On each slide of our soldering tool, one small part has to serve two adjusters: it is the nut for the sideways fine screw and the stop for the height knob.

Datum is the lock rod's axis; Y points away from the tips, Z away from the base, and X = 0 is the slide's side face where the part sits.

- Slide face: M3 threads at Y ±7, Z −2.5.
- Rod: 8 mm, passes along X and must never touch.
- Fine screw: M3 along X at Y 7.5, Z 8.5. It carries 30 N plus a 10 N spring, 6.2 mm outside, that seats round it.
- Height stud: M3 along Y at X 4, Z 23. It moves freely lengthwise. Its 8 mm knob pulls toward −Y with up to 8 N.

The slide's rear edge is at Y −10; stay behind it. 400 a year.

The nut needs a plate square to X and the knob a face square to Y, so the part is an L in plan, milled in one piece from 11SMnPb30 and nickelled. Steel lets the fine screw's thread be cut straight into a 3 mm plate: six turns of M3 for about 40 N.

The plate has two 3.4 mm screw holes and a 9 mm hole for the rod, which leaves 0.5 mm all round. The spring bears on the flat face about the thread.

A post 8 mm wide and 2.5 mm thick rises to Z 27, just covering the knob. It stands 14 mm above the rest of the plate, with a 3.5 mm radius where they meet. The knob's 8 N acts 10 mm up: 80/(8 × 2.5²/6) = 10 MPa. The post's eye is 4.2 mm, so the 3 mm stud passes without rubbing.

CAD program (CadQuery, mm):

```python
"""Screw bracket. Nut of the fine screw and eye of the height stud. Its origin is on the rod's axis, x across the plate."""

import cadquery as cq

CLEAR = {2.5: 2.9, 3: 3.4}  # clearance holes
ROD_Y = 38
ROD_Z = 16
ROD_CLEAR = 9
SADDLE_REAR = 28
TAIL_REAR = 49
TAIL_BOTTOM = 10
BRACKET_T, BRACKET_TOP, BRACKET_R = 3, 29, 3.5
BRACKET_SCREWS = [(ROD_Y - 7, 13.5), (ROD_Y + 7, 13.5)]
POST_W, POST_T, POST_FOOT, POST_TOP = 8, 2.5, 22, 43
POST_EYE = 4.2  # the height stud passes without touching
FINE_Y = 45.5
FINE_Z = 24.5
HEIGHT_Z = 39

back = SADDLE_REAR + POST_T
corners = [(SADDLE_REAR, TAIL_BOTTOM), (TAIL_REAR, TAIL_BOTTOM), (TAIL_REAR, BRACKET_TOP), (back, BRACKET_TOP), (back, POST_TOP), (SADDLE_REAR, POST_TOP)]
corners = [(y - ROD_Y, z - ROD_Z) for y, z in corners]

plate = (
    cq.Workplane("YZ")
    .polyline(corners)
    .close()
    .extrude(BRACKET_T)
    .edges("|X")
    .filter(lambda e: abs(e.Center().z - (BRACKET_TOP - ROD_Z)) < 0.01)
    .fillet(BRACKET_R)
)

holes = (
    cq.Workplane("YZ")
    .circle(ROD_CLEAR / 2)
    .pushPoints([(y - ROD_Y, z - ROD_Z) for y, z in BRACKET_SCREWS])
    .circle(CLEAR[3] / 2)
    .pushPoints([(FINE_Y - ROD_Y, FINE_Z - ROD_Z)])
    .circle(3 / 2)
    .extrude(BRACKET_T)
)

post = cq.Workplane("XY", origin=(0, SADDLE_REAR - ROD_Y, POST_FOOT - ROD_Z)).box(
    POST_W, POST_T, POST_TOP - POST_FOOT, centered=False
)
eye = (
    cq.Workplane("XZ", origin=(POST_W / 2, back - ROD_Y, HEIGHT_Z - ROD_Z))
    .circle(POST_EYE / 2)
    .extrude(POST_T)
)

result = plate.cut(holes).union(post).cut(eye)
```
